Under the deck of a robot carriage, the arm's cables must part from the track's cables at one upright panel that hangs from the deck's flat underside, with plugs on both sides. It holds eleven feed-through sockets with 22 mm of thread, all of 1.5 mm pitch: six M40 (46 mm across flats), three M25 (30 mm), one M20 (24 mm) and one M16 (19 mm). A fitter may pull on a plug with 200 N, dust and oil mist are present, and 20 are needed a year.

The sockets set the size. An M40 hexagon measures 53 mm over its corners, so a 60 mm pitch leaves 7 mm between neighbours. Two rows of three M40 come first, then a row of M25, with M20 and M16 at the bottom. That makes a plate 190 mm wide and 210 mm high. The top row sits 45 mm below the deck, so its hexagons clear it by 18 mm.

I thread the sockets straight into 12 mm S235 plate. Eight turns hold each one, and no nuts are needed in the crowd of cables. The weakest section runs through the top row, where 70 mm of width remains: 200 N on the lowest socket, 140 mm below, over 1,680 mm³ is 17 MPa. The plate is laser-cut and tapped, and its straight top edge can be welded to the deck. The laser leaves its edges sharp, and a fitter's hands pass them on the way to the plugs. So both rims are broken by 0.4 mm all round before the panel is welded on; along the top, the weld covers the break.

CAD program (FreeCAD, mm):

```python
"""Arm panel, drawn lying flat: +Y points up, and the deck's underside is at y = 0."""

import FreeCAD as App
import Part
from FreeCAD import Vector

EDGE_BREAK = 0.4  # the edge break of a dressed plate


def grid(xs, ys):
    return [(x, y) for x in xs for y in ys]


# Thread diameters of the sockets
LARGE_POWER = 40
POWER = 25
TRUNK = 25
DATA = 16
AIR = 20
ARM_LINES = {**dict.fromkeys(("j1", "j2 a", "j2 b", "j3 a", "j3 b", "j5"), LARGE_POWER), "j4": POWER, "j6": POWER, "encoders": TRUNK, "air": AIR, "tool": DATA}
PANEL_T = 12
ARM_PANEL_SPOTS = dict(zip(ARM_LINES, [(y, z) for z, y in grid((-45, -105, -155), (-60, 0, 60))] + grid((-30, 30), [-185])))


def socket_holes(spots, wall):
    return [Part.makeCylinder(ARM_LINES[line] / 2, wall + 2, Vector(x, y, -1)) for line, (x, y) in spots.items()]


def arm_panel_blank():
    """The plate with its two lower corners rounded."""
    blank = Part.makeBox(190, 210, PANEL_T, Vector(-95, -210, 0))
    corners = [e for e in blank.Edges if e.BoundBox.ZLength > 1 and e.CenterOfMass.y < -209]
    return blank.makeFillet(20, corners)


panel = arm_panel_blank()
# Both rims of the outline are broken; the socket holes stay sharp
rims = [e for e in panel.Edges if e.BoundBox.ZLength < 0.01]
panel = panel.makeChamfer(EDGE_BREAK, rims)

result = panel.cut(socket_holes(ARM_PANEL_SPOTS, PANEL_T))
Part.show(result)
```
